Above the exit of a tennis ball feeder, this fixed part must keep a second ball from following the one in the rotor's pocket. Heights are from the rotor's top face, radii from its axis. The pocketed ball, up to 68.6 mm, is centred at radius 92 and reaches about height 0; fingers need 12 mm above the rotor. Inside radius 49 the rotor's crown, ribs and horn turn above that face, up to height 70. The hopper's flange lies at 5 to 6.8 with an inner radius of 125.5; the wall under it, which reaches out to radius 128.4, is open for 128 mm across the front down to height -7.5, and for less below. Outside that gap, drum flats at radius 132 carry M4 screws from outside: two pairs, centred 21 degrees each side of the exit at height -15.5, 12.5 apart and slanting 40 degrees, upper screws outermost. The flats face 22 degrees each side of the exit and lean out 0.6 degrees toward the top. A hand may press down with 100 N at radius 90, and no ball should come to rest on top. It gets wet. Volume is 10,000 a year.

The flange bars the straight way from plate to screws, so the part has to dive under it. Stainless sheet of 2 mm, stamped and bent in a progressive die, does this in one piece and doesn't rust.

The plate is 84 mm wide and starts 58 mm from the axis. Its ridge stands about 16 mm above the rotor, and it falls 3 degrees to each side, which still leaves about 13 mm at the edges and lets balls roll off. Two arms slope down at 35 degrees to upright ears, 26 mm wide, that lie on the drum's flats.

Each ear has two 7.1 mm holes for clinched M4 standoffs, since 2 mm of sheet is too thin for a good thread. 100 N at radius 90 acts 32 mm from the ears: 3.2 N m, or about 130 MPa across the holes, against a yield of about 205.

The part in build123d (millimetres):

```python
"""Guard. Its origin is on the rotor's axis, level with the underside of the ridge and 15 mm above the rotor's top face; the exit is toward -Y.
In place it is tipped by GUARD_TIP, front up. GUARD_Z and DRUM_Z count from the ground, PORT_SCREW_Z and LEDGE_Z from the drum's lower edge."""

from math import cos, radians, sin, tan
from build123d import *

DRAFT_DEG = 0.6
DRAFT = tan(radians(DRAFT_DEG))
FRONT = 270
DRUM_Z = 321
WAIST_R = 134.2
DRUM_WALL = 2.5
PORT_SCREW_ANGLE, PORT_SCREW_Z, PORT_SCREW_PITCH, PORT_SCREW_SLANT = 21, 148.5, 12.5, 40
LEDGE_Z = 81
EAR_FLAT = 0.8
GUARD_Z, GUARD_T, GUARD_BEND_R, GUARD_FALL = 500, 2, 2, 3
GUARD_INNER, GUARD_W, GUARD_CORNER_R = 58, 84, 14
ARM_SLOPE, ARM_DROP = 35, 15.5
EAR_ANGLE, EAR_W, EAR_L, EAR_CORNER_R, EAR_NECK = 22, 26, 41, 3, 4
STANDOFF_D = 7.1


def outline(corners, plane=Plane.XY):
    """A face through (u, v) corners; a third number rounds that corner."""
    with BuildSketch() as sketch:
        Polygon(*[corner[:2] for corner in corners], align=None)
        for u, v, *radius in corners:
            if radius:
                fillet(sketch.vertices().sort_by_distance((u, v, 0))[0], radius[0])
    return plane * sketch.sketch


def radial(bearing, r, z):
    """A place on the wall: its Z points outward and its Y up."""
    return Rot(0, 0, bearing) * Plane((r, 0, z), x_dir=(0, 1, 0), z_dir=(1, 0, 0)).location


def level_on(face, bearing, z):
    """The place on a flat of the wall that lies at this bearing and height, with its X level."""
    here = face.intersect(Axis((0, 0, z), (cos(radians(bearing)), sin(radians(bearing)), 0)))
    return Plane(here, x_dir=Vector(0, 0, 1).cross(face.z_dir), z_dir=face.z_dir).location


def drum_r(z):
    return WAIST_R + abs(z - LEDGE_Z) * DRAFT


def bore_r(z):
    return drum_r(z) - DRUM_WALL


GUARD_TIP = (DRAFT_DEG - GUARD_FALL * sin(radians(EAR_ANGLE))) / cos(radians(EAR_ANGLE))  # so that its ears lean with the wall
GUARD_PLACE = Pos(0, 0, GUARD_Z - DRUM_Z) * Rot(GUARD_TIP, 0, 0)
GUARD_HALVES = {side: Pos(0, 0, -GUARD_BEND_R) * Rot(0, side * GUARD_FALL, 0) * Pos(0, 0, GUARD_BEND_R) for side in (1, -1)}
EAR_R = bore_r(GUARD_Z - DRUM_Z) - EAR_FLAT
EARS = {side: Plane(GUARD_PLACE * half * radial(FRONT + side * EAR_ANGLE, EAR_R, 0)) for side, half in GUARD_HALVES.items()}
EAR_HOLES = [level_on(ear, FRONT + side * PORT_SCREW_ANGLE, PORT_SCREW_Z) * Rot(0, 0, side * PORT_SCREW_SLANT) * Pos(end * PORT_SCREW_PITCH / 2, 0)
             for side, ear in EARS.items() for end in (-1, 1)]
ARM_KNEE = EAR_R - (ARM_DROP + GUARD_T) / tan(radians(ARM_SLOPE))
ARM_ROOT = ARM_KNEE - (GUARD_BEND_R + GUARD_T) * tan(radians(ARM_SLOPE / 2))


def ear_point(across, out):
    """Where a point of the right ear lies in the guard's plate: across the ear, and out from the centre line."""
    a = radians(EAR_ANGLE)
    return out * sin(a) + across * cos(a), across * sin(a) - out * cos(a)


def guard_edge(ear_end):
    """The right half of the guard's outline from the front to the rear, with the ear's corners as given."""
    root = ARM_ROOT - EAR_NECK
    return [(*ear_point(-EAR_W / 2, root), 1.5), *ear_end, (*ear_point(EAR_W / 2, root), 6), (GUARD_W / 2, -GUARD_INNER, GUARD_CORNER_R)]


t, r, start = GUARD_T, GUARD_BEND_R, ARM_ROOT - 1
edge = guard_edge([ear_point(across, start) for across in (-EAR_W / 2, EAR_W / 2)])
front = edge[0][1]
arm = [(start, t), (ARM_KNEE, t, r + t), (EAR_R, -ARM_DROP, r + t), (EAR_R, -EAR_L), (EAR_R - t, -EAR_L),
       (EAR_R - t, -ARM_DROP - t * tan(radians(45 - ARM_SLOPE / 2)), r), (ARM_KNEE - t * tan(radians(ARM_SLOPE / 2)), 0, r), (start, 0)]
with BuildPart() as half:
    extrude(outline(arm, Plane.XZ.rotated((0, 0, FRONT + EAR_ANGLE))), EAR_W / 2, both=True)
    fillet(half.edges().group_by(Axis.Z)[0].sort_by(SortBy.LENGTH)[:2], EAR_CORNER_R)
    extrude(outline([(0, front), *edge, (0, -GUARD_INNER)]), GUARD_T, dir=(0, 0, 1))
with BuildPart() as guard:
    # The ridge, and a half on each side of it
    crease = outline([(front, 0), (-GUARD_INNER, 0), (-GUARD_INNER, GUARD_T), (front, GUARD_T)], Plane.YZ)
    revolve(GUARD_HALVES[-1] * crease, Axis((0, 0, -GUARD_BEND_R), (0, 1, 0)), 2 * GUARD_FALL)
    add(GUARD_HALVES[1] * half.part)
    mirror(GUARD_HALVES[1] * half.part, Plane.YZ)
    with Locations([GUARD_PLACE.inverse() * hole for hole in EAR_HOLES]):
        Cylinder(STANDOFF_D / 2, 4 * GUARD_T, mode=Mode.SUBTRACT)

result = guard.part
```
